A robot vacuum cleaner's battery must not rattle in its bay, so one pad goes under it and an identical one over it, 200,000 a year in all. The pack weighs 205 g and holds four round cells of 18 mm, two by two, lying lengthwise in a block 70 x 37 x 37 mm; seen from the pack's middle, their crests run 9.25 mm to either side. Between the pack and the flat hatch below, and between the pack and the flat roof above, there is a gap of 1.4 mm, and the hatch must still close by hand.

The pad has to fill 1.4 mm under light pressure and make up for the spread between packs. Foam sheet of 2 mm does that: it is squeezed by 0.6 mm, 30 % of its thickness, and still presses if the gap comes out a few tenths wider.

Only the crests of the cells touch it. A width of 24 mm reaches 12 mm to either side, so both crests at 9.25 mm bear on it and the pack can't rock. It is 50 mm long and stops 10 mm short of each end of the pack. As a plain rectangle with 2 mm corners it is die-cut with little waste, and the same piece serves above and below.

The model, in FreeCAD:

```python
"""Battery pad."""

import FreeCAD as App
import Part
from FreeCAD import Vector

THIN = 2  # the foam sheet
BATTERY_L = 70
LENGTH = BATTERY_L - 20
WIDTH = 24
RADIUS = 2

pad = Part.makeBox(LENGTH, WIDTH, THIN, Vector(-LENGTH / 2, -WIDTH / 2, 0))
corners = [e for e in pad.Edges if e.BoundBox.ZLength > THIN / 2]
result = pad.makeFillet(RADIUS, corners)

Part.show(result)
```
